- **Purpose:** fixed front end of a wedge clamp that locks a spacecraft module in its slot. It takes the draw screw's thread and gives the first jaw a ramp to slide on.
- **Datum:** module front y = 0; flange underside z = 0, depths downwards; clamp centreline x = 0; mm.
- **Flange above:** a slot 4 long in y, 4.3 across and 1.8 deep, centred at y = 10.5.
- **Module wall:** 2.9 inboard of the centreline, with an M2 thread at y = 4.6, depth 2.6.
- **Draw screw:** M2.5 × 0.45, depth 3.2. Its tip moves from y = 11.5 forward to 5.6, where it should stop.
- **Jaw ramp:** starts at the flange at y = 16.8 and runs forward with depth, 35° from upright.
- **Room:** 6.6 deep; 3.85 outboard, including any screw head.
- **Loads:** screw pulls rearward with 1,820 N; the jaw pushes forward with 1,250 N and up with 670 N.
- **Quantity:** 200 a year. Vacuum, 100 lockings.

The screw pulls harder than the jaw pushes back, which leaves about 570 N towards the rear. A spigot 3.94 mm across takes this into the flange slot: 570 / 12.2 mm² = 47 MPa in shear. The M2 cross screw then has to hold the anchor to the wall and stop the draw screw's tip.

The part is 303 stainless, because the small thread is used for every locking. It is milled, tapped, passivated and coated with dry film.

The thread is about 5 mm long at its axis, two diameters. Ahead of it, a relief 3 mm high and 5 mm long opens towards the wall. The tap runs out there, and the screw's tip moves freely until it meets the cross screw's shank.

The body is 5.6 mm wide and lies directly against the wall. It is 5.72 mm high, inside the 6.6 mm allowed. The 35° ramp ends in a 0.5 mm land at the flange, so it has no knife edge.

The part in OpenSCAD (millimetres):

```openscad
// Right anchor.

$fn = 96;

EDGE = 0.3;
M2_CLEAR = 2.2;
LOCK_W = 5.4;
LOCK_H = 5.72;
LOCK_GAP = 0.2;
RAMP = 35;  // from the upright
LAND = 0.5;
RIGHT_NOSE = 2.3;
RAMP_1 = 16.8;
ANCHOR_SCREW_Y = 4.6;
ANCHOR_SCREW_DROP = 2.6;
SCREW_D = 2.5;
SCREW_DROP = 3.2;
// room for the draw screw's tip in the anchor's wall side; it leaves two diameters of thread
RELIEF_W = 3;
RELIEF_L = 5;
RELIEF_Y = ANCHOR_SCREW_Y + RELIEF_L / 2;
SPIGOT_D = 4;
SPIGOT_H = 1.5;
SPIGOT_Y = 10.5;
SPIGOT_PLAY = 0.06;
RUN = tan(RAMP);
eps = 0.01;

// A square end at the nose, and a ramp from RAMP_1 on the flange that runs to the front, with a land at its tip.
function anchor_side(nose) = [
    [nose, 0],
    [nose, -LOCK_H],
    [RAMP_1 - RUN * LOCK_H, -LOCK_H],
    [RAMP_1 - RUN * LAND, -LAND],
    [RAMP_1 - RUN * LAND, 0]
];

// Extrudes a side view, drawn in y and z, along +x.
module along_x(length) {
    rotate([90, 0, 90])
        linear_extrude(length)
            children();
}

module wedge() {
    width = LOCK_W + LOCK_GAP;
    translate([-LOCK_W / 2 - LOCK_GAP, 0, 0])
        hull() {
            along_x(width)
                polygon(anchor_side(RIGHT_NOSE + EDGE));
            // the nose, narrower by the chamfers of its upright edges
            translate([EDGE, 0, 0])
                along_x(width - 2 * EDGE)
                    polygon(anchor_side(RIGHT_NOSE));
        }
}

module relief() {
    translate([RELIEF_W / 2 - LOCK_W, RELIEF_Y, -SCREW_DROP])
        along_x(LOCK_W)
            hull()
                for (side = [-1, 1])
                    translate([side * (RELIEF_L - RELIEF_W) / 2, 0])
                        circle(d = RELIEF_W);
}

// M2.5, through to the relief
module draw_screw() {
    translate([0, RELIEF_Y, -SCREW_DROP])
        rotate([-90, 0, 0])
            cylinder(h = RAMP_1, d = SCREW_D);
}

module anchor_screw() {
    translate([0, ANCHOR_SCREW_Y, -ANCHOR_SCREW_DROP])
        rotate([0, 90, 0])
            cylinder(h = 2 * LOCK_W, d = M2_CLEAR, center = true);
}

module spigot() {
    translate([0, SPIGOT_Y, -eps])
        cylinder(h = SPIGOT_H + eps, d = SPIGOT_D - SPIGOT_PLAY);
}

union() {
    difference() {
        wedge();
        relief();
        draw_screw();
        anchor_screw();
    }
    spigot();
}
```
